Pivot bearings for an excavator's boom, arm, blade, links, idlers and cylinders: 28 in each machine, 11,200 a year, all alike.

The housing bore is 50 mm and the space for the bearing 50 mm long. The pin measures 39.9 mm and is hardened and ground. Most joints turn slowly back and forth under load; the idlers turn steadily. The worst joint carries 134 kN.

Grease comes out of the pin through a 4 mm hole, in most joints at or near the bearing's mid-length, and has to spread right round. Mud presses in from the ends. The bearing must stay put in its housing and be replaceable with a press.

Mostly slow movement under high load with grease suits phosphor bronze, which also wears before the hardened pin does. The bush is turned from tube, the natural process for a plain sleeve in these numbers.

The outside is 50.07 mm, so it grips its 50 mm housing by 0.07 mm and needs no screw or shoulder. It can be pressed out from either end. The outer edges are broken by 1 mm to start it straight.

The bore is 40 mm, which gives 0.1 mm of play on the pin for the grease film, less what the press fit closes. A groove 6 mm wide and 1 mm deep runs round the bore at mid-length and carries the grease to the whole circumference. At the boom foot it misses the pin's holes: they open 13 mm from mid-length, on plain bore 8 mm short of the groove, and the grease has only the play to creep through. So the pin's designer is asked for a further 4 mm hole at the middle of each of its two bearings, 62 mm from the pin's own middle. At the idlers the groove is missed too: the axle's one hole opens in the 4 mm gap between the two bearings, 22 mm short of either groove. The axle's designer is asked for a further 4 mm hole 27 mm to each side of its middle, and for a grease way drilled 27 mm deeper to feed the farther one. The bush keeps its groove at mid-length, where all these further holes open into it. Less the groove, 44 mm of length bears, so the worst joint presses with 134,000 / (40 × 44) = 76 MPa. The 5 mm wall keeps 4 mm behind the groove.

The model, in OpenSCAD:

```openscad
// Bush.

$fn = 96;

PIN = 40;
BUSH_D = 50;
BUSH_L = 50;
BUSH_GRIP = 0.07;
GREASE_GROOVE = [6, 1];

d = BUSH_D + BUSH_GRIP;
bore = PIN;
length = BUSH_L;

r = d / 2;
chamfer = 1;
eps = 0.01;

width = GREASE_GROOVE[0];
depth = GREASE_GROOVE[1];

module bush() {
    hull() {
        cylinder(r = r, h = length - 2 * chamfer, center = true);
        cylinder(r = r - chamfer, h = length, center = true);
    }
}

module grease_groove() {
    cylinder(r = bore / 2 + depth, h = width, center = true);
}

difference() {
    bush();
    cylinder(d = bore, h = length + 2 * eps, center = true);
    grease_groove();
}
```
